- Purpose: closes the outer side of an electronics bay in a drone's deck against dust and rotor wash.
- Datum: the deck's centre, on the floor, with 0 degrees through the middle of the bay.
- Floor and ceiling: flat plates 47 mm apart, both unbroken between radius 124 and 139 mm.
- Sides: ribs 6 mm thick and 47 mm high, centred on +45 and -45 degrees. Each has a triangular window across the wall's line, from about radius 107 to 149 mm and 8 to 42 mm above the floor.
- Inside: a 1 mm panel on the floor and another under the ceiling, both out to radius 134 mm, with nuts reaching radius 133.
- Leads crossing at 16 degrees: two of 5.5 mm, which feed a motor from the 44.4 V battery, and one of 3 mm, between 26 and 39 mm above the floor. In one bay two thin aerial leads also cross, 41.5 mm up, and in another a single one at 18 degrees, 42 mm up. Leads are laid in while the ceiling is off.
- No load beyond air pressure.
- 1,200 a year.

Nothing loads this wall, so thin sheet will do: 1 mm of 5052, which rolls without cracking. The blank is cut flat by laser with its notch and then rolled to an inside radius of 135 mm. That puts it just outside the floor panel and on the unbroken band of both plates.

It spans 86 degrees and stops about 1.7 mm short of each rib, so it drops in without fitting. That leaves a slot at each end, and air can also pass round the end through the rib's window. The rib's designer is therefore asked for a pad of soft closed-cell foam on each face, 3 mm thick and 45 mm high, stuck over the window from radius 103 to 153 mm. The window is first to be filled flush with 6 mm of the same foam, because over about half the wall's height the pad has nothing else behind it. This wall keeps its 86 degrees to suit: each end presses 1.3 mm into its pad, and a light squeeze by hand lets the wall down between them. The ribs still lack both the pads and the filling, and until they have them the wall's ends stay open to dust.

The height is 46.8 mm, 0.2 mm less than the gap between the plates. At the full 47 mm, with 0.1 mm of glue under it and 0.1 mm of cutting tolerance, the wall could stand 0.2 mm proud and hold the ceiling off the ribs. As it is, at most 0.2 mm stays open above it, with the edge of the ceiling's panel 1 mm behind.

The notch runs from 12 to 20 degrees, about 19 mm wide, and is 25.8 mm deep from the top edge. All the leads cross inside it, and because it is open upward they can be laid in with their plugs already on. Glue on the floor is enough to hold the wall.

Left bare, the notch would be neither safe nor closed. Its 1 mm edge could chafe through the battery leads as the drone shakes, and about 430 mm² would stay open round them. Before the leads go in, the notch therefore gets push-on rubber edging on its three sides, in three glued lengths, ending 2 mm below the top edge to clear the ceiling's panel. A slit block of soft closed-cell foam, 20 mm wide, 27 mm high and 10 mm thick, is then pressed in round the leads.

The model, in OpenSCAD:

```openscad
// Bay wall. Closes a bay between two ribs; the boom's leads pass its notch

$fn = 360;

GAP = 47;
BAY_H = GAP - 0.2;  // leaves room for the glue and the cutting tolerance
BAY_R = 135;
BAY_T = 1;
BAY_SPAN = 86;
BAY_NOTCH = 16;

module wall() {
    difference() {
        rotate([0, 0, -BAY_SPAN / 2])
            rotate_extrude(angle = BAY_SPAN)
                translate([BAY_R, 0])
                    square([BAY_T, BAY_H]);

        // the notch takes rubber edging and a foam block
        rotate([0, 0, BAY_NOTCH - 4])
            rotate_extrude(angle = 8)
                translate([BAY_R - 1, GAP - 26])
                    square([BAY_T + 2, 26]);
    }
}

wall();
```
